The lower part of a transformer's oil tank is a trough folded from 4 mm steel, open at both ends. This part closes one end, oil-tight.

Heights count from the trough's floor, widths from its middle.

- Trough: 532 mm wide inside, sides 113 mm high, inside bends of 4 mm radius. The outer face must finish level with the trough's end.
- A thin fin sheet laps the top 5 mm of the outer face.
- Two gussets, 6 mm thick and 109 mm high, stand on the floor against the inner face at ±85 mm, and are welded to both.
- A flat bar, 50 × 8 mm, runs along each long side and ends on the inner face, its top at 109 mm. The bars bend under pressure and twist the plate where they meet it.
- Pressure: up to 33.6 kPa at the floor.
- Hot mineral oil inside, weather outside.
- 1,200 a year.

This is a flat plate, 532 × 113 mm, with its two lower corners rounded to 4 mm to follow the trough's bends. It sits inside the trough with its outer face level with the end, so the whole seam can be welded from outside.

I laser cut it from S235, 4 mm thick like the trough, so that both sides of the weld heat alike. It is painted with the tank.

The gussets keep the pressure's bending low. They cut the width into bays, of which the widest is 178 mm. As a strip held at both edges it sees 0.0336 × 178²/12 = 89 N·mm per mm of height, or 33 MPa.

The side bars' corners are the weak spot. I estimate 260 MPa in small areas there, above the yield of 235, so some local yielding is likely and the pressure test has to settle it.

The model, in build123d:

```python
"""Tray end, lying on its inner face: x runs across the trough from its middle, y up from its floor, and z outward.
BASE_H, FLOOR_Z and FIN_Z are heights above the ground; the trough's floor is at FLOOR_Z and its top edge at FIN_Z."""

from build123d import *

BEAM_H = 60
SOLE_T = 5
BASE_H = SOLE_T + BEAM_H
TANK_W = 540
WALL = 4
INNER_W = TANK_W - 2 * WALL
FLOOR_Z = BASE_H + WALL
FIN_Z = 182
UP = (0, 0, 1)


def outline(corners, plane=Plane.XZ):
    """A closed sketch through corners (u, v); a third number is that corner's radius."""
    with BuildSketch(plane) as sketch:
        Polygon(*[corner[:2] for corner in corners], align=None)
        for u, v, radius in (corner for corner in corners if len(corner) == 3):
            fillet(sketch.vertices().sort_by_distance((u, v, 0))[0], radius)
    return sketch.sketch


half, high = INNER_W / 2, FIN_Z - FLOOR_Z
with BuildPart() as piece:
    extrude(outline([(-half, 0, WALL), (half, 0, WALL), (half, high), (-half, high)], Plane.XY), WALL, dir=UP)

result = piece.part
```
